Above each pair of blades in a 12 kV gas-insulated switch, a stationary contact takes 630 A, and 25 kA for 1 s, from the blades to the conductor on top of it. Take as datum an M10 bolt that rises through an insulating support, seen from the front: the conductor above is 26 or 30 mm across and can press down with 1.9 kN, and the blades' middle plane is 30 mm in front. The blades leave a gap of 8 mm and turn about an axis 124 mm left and 121 mm below the support's top; closed, they point up to the right at 45° and their corners reach 21 mm left and 18 mm below the datum, while the open blade's edge is 109 mm left and needs at least 40 mm of gas. The support reaches 18 mm left of the bolt. The yearly need is 2,520. One contact in seven gets an arcing tip brazed on its left edge, 24 mm high, 6 mm proud and centred 25 mm below the support's top; the rear one of its blades has a tip 3 mm proud on the edge toward it.

The current has to turn from a level joint into an upright plane 30 mm in front of it. A single bend in 8 mm copper does that without another joint; the blank is laser cut, bent, tumbled and silver plated.

- **Thickness 8 mm** fits the blades' gap. With 35 mm of width the section is 280 mm²: 630 / 280 = 2.3 A/mm², and 89 A/mm² in the fault.
- **Tongue.** It spans 20 to 55 mm left of the bolt, so the closed blades' corners at 21 mm still lie on it. Its right edge clears the support by 2 mm. Its left edge is 54 mm from the open blade; between arcing tips 54 - 6 - 3 = 45 mm remain, still more than the 40 mm needed.
- **Drop of 50 mm.** The bend ends 10 mm below the seat and the blades' highest corners are at 18 mm, so they touch only flat metal.
- **Foot.** It runs sideways from the bend to the bolt, and lies flat under the conductor, whose push goes straight into the support.
- **Tongue corners of 12 mm radius** leave no sharp points toward the blades.

The part in OpenSCAD (millimetres):

```openscad
// Fixed contact.

$fn = 96;

CLEARANCE = 11;  // through hole for an M10 screw
POLE_OFFSET = 30;
CONTACT_W = 35;
CONTACT_T = 8;
CONTACT_BEND = 10;  // inside radius

// the fixed contact, from its bolt
left = -55;
right = left + CONTACT_W;
tip = -50;
root = -20;

// its foot: right, front, back
end = 18;
front = -14;
back = 21;

TIP_R = 12;
FOOT_R = 10;
half = CONTACT_T / 2;
eps = 0.01;

function polar(radius, angle, centre = [0, 0]) =
    centre + radius * [cos(angle), sin(angle)];

function arc(radius, start, stop, centre, steps = $fn / 4) =
    [for (i = [0 : steps]) polar(radius, start + (stop - start) * i / steps, centre)];

// Sheet bent from the tongue up into the foot
module fold() {
    outer = CONTACT_BEND + CONTACT_T;
    centre = [outer - POLE_OFFSET - half, -CONTACT_BEND];

    translate([left, 0, 0])
        rotate([90, 0, 90])
            linear_extrude(CONTACT_W)
                polygon(concat(
                    [[-POLE_OFFSET - half, root]],
                    arc(outer, 180, 90, centre),
                    [[0, CONTACT_T], [0, 0]],
                    arc(CONTACT_BEND, 90, 180, centre),
                    [[half - POLE_OFFSET, root]]
                ));
}

module tongue() {
    translate([0, half - POLE_OFFSET, 0])
        rotate([90, 0, 0])
            linear_extrude(CONTACT_T)
                hull() {
                    for (x = [left + TIP_R, right - TIP_R])
                        translate([x, tip + TIP_R]) circle(TIP_R);
                    translate([left, root]) square([CONTACT_W, eps]);
                }
}

module foot() {
    linear_extrude(CONTACT_T)
        hull() {
            translate([left, front]) square(FOOT_R);
            for (p = [[end - FOOT_R, front + FOOT_R],
                      [end - FOOT_R, back - FOOT_R],
                      [left + FOOT_R, back - FOOT_R]])
                translate(p) circle(FOOT_R);
        }
}

module fixed_contact() {
    difference() {
        union() {
            fold();
            tongue();
            foot();
        }
        translate([0, 0, -eps])
            cylinder(d = CLEARANCE, h = CONTACT_T + 2 * eps);
    }
}

fixed_contact();
```
